A robot's head shell has to be fixed to the yoke that nods it, and this part is the link. Take the yoke's top face as the datum, with the origin midway between its screws.

The yoke has four M3 threads at x ±12 and y ±13 mm. The head's lower shell has four plastic posts, 10 mm across, that end level with the yoke at x ±62 and y ±62 mm; they take 2.9 mm tapping screws. Everything is fitted from above before the dome goes on. The dome leaves a radius of 150 mm at this height.

The head weighs about 1.5 kg, and the nod drive can jerk it with 6 N m about y. Weight up here makes nodding slower. Indoor use, out of sight. One per robot, 10 a year.

All eight fixing points lie in one plane, so a flat plate is enough and needs no bending. I cut it by laser from 3 mm 5052 sheet: 138 mm square, with 7 mm corners that follow the posts.

A jerk of 6 N m over 124 mm puts 24 N on each post. Four windows, 28 × 56 mm with 12 mm corners, remove about 46 g of 153 g. They leave a solid middle for the yoke, a 10 mm frame and four diagonal arms to the posts. Each arm is 14.2 mm wide at its narrowest, 46 mm from the post. There 24 N × 46 mm on 21 mm³ gives 52 MPa, even without help from the frame. Yield is near 190 MPa.

The holes are 3.4 mm for the yoke and 3.2 mm for the posts.

The model, in FreeCAD:

```python
"""Head plate."""

import FreeCAD as App
import Part
from FreeCAD import Vector

SIDES = -1, 1
CLEAR = {3: 3.4, 4: 4.5, 5: 5.5, 6: 6.6, 8: 9}
YOKE_SCREWS = [(a * 12, b * 13) for a in SIDES for b in SIDES]
HEAD_PLATE_T = 3
JAW_POSTS = [(a * 62, b * 62) for a in SIDES for b in SIDES]


def rounded_box(width, length, height, radius, x=0):
    box = Part.makeBox(width, length, height, Vector(x - width / 2, -length / 2, 0))
    upright = [e for e in box.Edges if e.BoundBox.ZLength > height / 2]
    return box.makeFillet(radius, upright)


def bore(d, z0, z1, at=((0, 0),)):
    return [Part.makeCylinder(d / 2, z1 - z0, Vector(x, y, z0)) for x, y in at]


plate = rounded_box(*[2 * JAW_POSTS[-1][0] + 14] * 2, HEAD_PLATE_T, 7)
window = rounded_box(28, 56, HEAD_PLATE_T, 12, x=45)
cuts = [window.rotated(Vector(0, 0, 0), Vector(0, 0, 1), i * 90) for i in range(4)]
cuts += bore(CLEAR[3], 0, HEAD_PLATE_T, YOKE_SCREWS)
cuts += bore(3.2, 0, HEAD_PLATE_T, JAW_POSTS)

result = plate.cut(cuts)
Part.show(result)
```
